- Joins two ball joints to one corner of a moving top frame.
- Datum: frame's underside at z 0, x outward, y along the frame's end.
- The 8 mm frame has countersunk holes for M8 screws at (−13, 0) and (−36, ±10).
- Ball centres at (22, ±24, −21). Each has an M12 stud with 18 mm of thread and a 17 mm hexagon, which seats 22 mm from the ball's centre on bare metal.
- The stud at y +24 lies level, along x. The one at y −24 dips 15° outward.
- Each rod pushes or pulls with 3.0 kN at peak.
- The frame's end is 72 mm wide.
- Laboratory use; 72 a year.

Two studs at different angles need two true seats close together, so the lug is milled from solid C45 flat bar, with the dipped seat cut on an angle plate. A welded bracket would have to be machined afterwards in any case.

The block is 45 mm long, 72 mm wide like the frame's end, and 34 mm high. The level stud seats on its front face at x 0. For the dipped one a wedge, 28 mm wide, stands up to 5 mm out and is cut square to the stud. Both M12 threads are 21 mm deep, 3 mm more than the studs need.

Three M8 threads, 15 mm deep, take the frame's screws. If both rods pull straight down with 3.0 kN, the lug tips about its rear edge and the front screw sees at most 6.0 × 67 / 32 = 12.6 kN, still within what an M8 holds.

It is blackened, not painted, so that the studs' hexagons seat on steel.

CAD program (CadQuery, mm):

```python
"""Joint lug. The level stud's seat lies on x = 0, the top on z = 0. Both seats are bare steel."""

import cadquery as cq

JOINT_HALF = 24
JOINT_DROP = 29
STUD_D = 12
STUD_SEAT = 22
STUD_THREAD = 18
LUG_STUD_DIP = 15
TOP_T = 8
LUG_L, LUG_W, LUG_H, LUG_WEDGE = 45, 72, 34, (28, 5)  # the wedge under the dipped stud: its width, and how far it stands out
LUG_SCREWS, LUG_THREAD = ((-13, 0), (-36, -10), (-36, 10)), 15
PITCH = {2.5: 0.45, 3: 0.5, 4: 0.7, 5: 0.8, 6: 1, 8: 1.25, 10: 1.5, 12: 1.75, 16: 1.5}
TAP_DRILL = {2.5: 2.05, 3: 2.5, 4: 3.3, 5: 4.2, 6: 5, 8: 6.8, 10: 8.5, 12: 10.2, 16: 14.5}


def turned(half_section):
    """A solid of revolution about Z from (radius, z) corners."""
    return cq.Workplane("XZ").polyline(half_section).close().revolve(360, (0, 0, 0), (0, 1, 0))


def tapped_hole(d, depth):
    """A blind thread down from z = 0; the tap drill goes three pitches further."""
    core, drilled = TAP_DRILL[d] / 2, depth + 3 * PITCH[d]
    return turned([(0, 0), (d / 2, 0), (d / 2, -depth), (core, -depth), (core, -drilled), (0, -drilled - 0.6 * core)])


LUG_BALLS = [
    cq.Location((STUD_SEAT, y, TOP_T - JOINT_DROP), (0, dip, 0)) * cq.Plane.named("YZ").location
    for y, dip in ((JOINT_HALF, 0), (-JOINT_HALF, LUG_STUD_DIP))
]  # of the level and the dipped stud
LUG_SEATS = [ball * cq.Location((0, 0, -STUD_SEAT)) for ball in LUG_BALLS]

step = LUG_WEDGE[0] - LUG_W / 2
lug = (
    cq.Workplane("XY", origin=(-LUG_L, 0, -LUG_H))
    .box(LUG_L + LUG_WEDGE[1], LUG_W, LUG_H, centered=(False, True, False))
    .edges("|Z and <X")
    .chamfer(2)
)
lug = lug.cut(
    cq.Workplane("XY", origin=(0, step, -LUG_H)).box(LUG_L, LUG_W, LUG_H, centered=False)
)
lug = lug.cut(
    cq.Workplane(cq.Plane(LUG_SEATS[1]))
    .center(step + JOINT_HALF - LUG_W, 0)
    .box(LUG_W, 2 * LUG_H, LUG_L, centered=(False, True, False))
)
for x, y in LUG_SCREWS:
    lug = lug.cut(tapped_hole(8, LUG_THREAD).translate((x, y, 0)))
for seat in LUG_SEATS:
    lug = lug.cut(cq.Workplane(obj=tapped_hole(STUD_D, STUD_THREAD + 3).val().moved(seat)))

result = lug
```
